At the bottom of a pesticide tank, a valve must be held against the outlet and come off by hand for cleaning. Design the cap that does this.

Datum: the outlet's rim, with the neck above it. The neck is 32 mm across and 12 mm long, up to where the tank widens, and carries two turns of right-hand thread, pitch 4 mm, 1.5 mm deep, 15° flanks, crests 1.4 mm wide. Below the rim lie a gasket, 2 mm thick and squeezed to 1.7 mm, and then the valve's flange, 31.5 mm across and 2 mm thick. The gasket is 36.4 mm across; cap and gasket should hold together when off. A hose enters the valve from below through a collar 13 mm across, which fingers must reach.

With the tank set down, the ground is 10 mm below the rim. The liquid stands up to 365 mm high. Wet gloves. 6,000 a year.

The cap works as a union nut: it turns, while valve and hose stay still. Polypropylene withstands the pesticide, and the shape suits a simple mould.

Its floor lies 3.7 mm below the rim, which is flange plus squeezed gasket. A 22 mm hole in it leaves the hose's collar in reach and a ring nearly 5 mm wide to carry the flange. The floor is 2.5 mm thick, so the cap ends 6.2 mm below the rim and clears the ground by almost 4 mm.

Liquid adds little: 3.6 kPa on 804 mm² is 2.9 N. Squeezing the gasket is the real load, and two turns of thread suffice.

Bore and thread are turned after moulding, so the mould needs no unscrewing core. Behind the thread a relief of 35.8 mm grips the 36.4 mm gasket, which stays in the cap.

Outside, the cap is 42 mm across twelve ribs, for wet gloves.

The model, in CadQuery:

```python
"""Outlet cap."""

import math
import cadquery as cq

DRAFT, LEAST_DRAFT = 1.0, 0.6
SKIN = 2.5  # thickness of the floor
OUTLET_PITCH = 4
THREAD_TURNS, THREAD_FLAT, THREAD_FLANK, THREAD_BACKLASH = 2, 1.4, 15, 0.3
RELIEF_STEP = 0.2
OUTLET_D = 32
OUTLET_THREAD = (OUTLET_D, 1.5, OUTLET_PITCH, 0.8, 0.3)
OUTLET_GASKET_FITTED = 1.7
OUTLET_CAP_D, OUTLET_GRIP = 42, 11
VALVE_BASE = -OUTLET_GASKET_FITTED - 2
VALVE_STEP_D = 21


def tan(angle):
    return math.tan(math.radians(angle))


def vee(r_tip, r_base, flat, flank=30):
    half = flat / 2 + abs(r_base - r_tip) * tan(flank)
    return [(r_tip, -flat / 2), (r_base, -half), (r_base, half), (r_tip, flat / 2)]


def cap_bore(thread, floor, mouth):
    """Radius and height of a cap's inside as it is turned: a relief that holds the gasket, the thread's crests, and a lead-in."""
    d, depth, pitch, _, play = thread
    minor, relief = d / 2 + play, d / 2 + depth + play + 0.1
    foot, head = floor + RELIEF_STEP, floor + pitch
    return [(relief, foot), (relief, head), (minor, head), (minor, mouth - depth), (minor + depth, mouth)]


def cap_groove_z(thread):
    """The height of a cap's groove at 0 degrees: the gasket pushes its flank against the tank's thread."""
    *_, z, play = thread
    return z - (THREAD_BACKLASH / 2 + play * tan(THREAD_FLANK) - 0.02)


def make_outlet_cap():  # a union nut, which draws the valve's flange onto the gasket
    low = VALVE_BASE - SKIN
    d, depth, pitch, _, play = OUTLET_THREAD
    bore = cap_bore(OUTLET_THREAD, VALVE_BASE, OUTLET_GRIP)
    foot, head = bore[0][1], bore[1][1]

    # the round body, with its moulded core and turned bore
    rim_r = OUTLET_CAP_D / 2 - 1
    core_r = d / 2 + play - 0.1
    step_r = (VALVE_STEP_D + 1) / 2
    profile = [
        (step_r, low),
        (step_r, VALVE_BASE),
        (core_r - (OUTLET_GRIP - VALVE_BASE) * tan(LEAST_DRAFT), VALVE_BASE),
        (core_r - (OUTLET_GRIP - foot) * tan(LEAST_DRAFT), foot),
        *bore,
        (rim_r, OUTLET_GRIP),
        (rim_r - (OUTLET_GRIP - low) * tan(DRAFT), low),
    ]
    cap = cq.Workplane("XZ").polyline(profile).close().revolve(360, (0, 0, 0), (0, 1, 0))

    # grip ribs, narrowing toward the floor by the draft
    rib_h = OUTLET_GRIP - (low + 2)
    less = rib_h * tan(DRAFT)
    rib = (
        cq.Workplane("XY", origin=(OUTLET_CAP_D / 2 - 1.2, 0, OUTLET_GRIP))
        .rect(2.4, 3)
        .workplane(offset=-rib_h)
        .rect(2.4 - 2 * less, 3 - 2 * less)
        .loft(ruled=True)
    )
    for a in range(0, 360, 30):
        cap = cap.union(rib.rotate((0, 0, 0), (0, 0, 1), a))

    # the turns of the thread, which start within the relief
    section = vee(d / 2 + depth + play, d / 2, THREAD_FLAT + THREAD_BACKLASH, THREAD_FLANK)
    z = cap_groove_z(OUTLET_THREAD)
    path = cq.Wire.makeHelix(pitch, pitch, section[0][0], center=cq.Vector(0, 0, z))
    turn = (
        cq.Workplane("XZ")
        .polyline([(r, z + h) for r, h in section])
        .close()
        .sweep(path, isFrenet=True)
    )
    reach_z = (foot + head) / 2
    reach = cq.Workplane("XY", origin=(0, 0, reach_z)).circle(d).extrude(2 * OUTLET_GRIP - VALVE_BASE - reach_z)
    for k in range(-1, THREAD_TURNS + 1):
        cap = cap.cut(turn.translate((0, 0, k * pitch)).intersect(reach))
    return cap


result = make_outlet_cap()
```
